This part closes the bottom of a small ball head and joins it to a tripod. Heights are from the tripod's top face, on the head's axis. A 1/4-20 UNC tripod screw enters from below and stands up to 7 mm. The head's 28 mm housing seats at 4 mm and has an internal M20 × 0.75 thread, 5.8 mm deep. Thread-locking adhesive secures this thread, so that the head doesn't open when it is unscrewed from a tripod. A wedge slides on this part's upper face, which must lie at 8.5 mm, and presses down on it with 600 N when the head is locked. A knock on the lamp above adds a tipping moment of up to 3 N m. It is used indoors, often handled, and 200,000 are needed a year.

Everything here is round about one axis, so I turn it from aluminium 6061 bar, then tumble and anodise it.

The flange is 28 mm across and 4 mm thick, flush with the housing. Above it the M20 × 0.75 thread occupies the top 3 mm. An 18.8 mm relief, 1.5 mm long, separates the two: it is smaller than the thread's root, so the tool runs out cleanly and the housing can seat on the flange.

The tripod thread goes right through. That gives 8.5 mm of depth, so a 7 mm screw does not reach the wedge.

The wedge loads the M20 thread with 600 N, and tipping about the edge of the flange's seat, inside the chamfer, adds 3000 / 13.6 = 221 N. Over 2.5 mm of full thread, about 77 mm² in shear, that averages 11 MPa. The edges of the flange have 0.4 mm chamfers and the thread starts with one of 0.5 mm.

The model, in FreeCAD:

```python
"""Base plug."""

import FreeCAD as App
import Part
from FreeCAD import Vector

UNC = 6.35
HEAD_D = 28
SEAM = 0.4
FLANGE_H, BASE_H = 4, 8.5
PLUG_M = 20
PLUG_CHAMFER = 0.5
RELIEF = 1.5
RELIEF_D = 18.8

flange = Part.makeCylinder(HEAD_D / 2, FLANGE_H)
rims = [e for e in flange.Edges if isinstance(e.Curve, Part.Circle)]
flange = flange.makeChamfer(SEAM, rims)

relief = Part.makeCylinder(RELIEF_D / 2, BASE_H)

thread = Part.makeCylinder(
    PLUG_M / 2, BASE_H - FLANGE_H - RELIEF, Vector(0, 0, FLANGE_H + RELIEF)
)
top_rim = [e for e in thread.Edges if e.BoundBox.ZMin > BASE_H - 0.01]
thread = thread.makeChamfer(PLUG_CHAMFER, top_rim)

socket = Part.makeCylinder(UNC / 2, BASE_H + 2, Vector(0, 0, -1))  # 1/4-20 tripod socket

plug = flange.fuse(relief).fuse(thread).cut(socket).removeSplitter()

result = plug
Part.show(result)
```
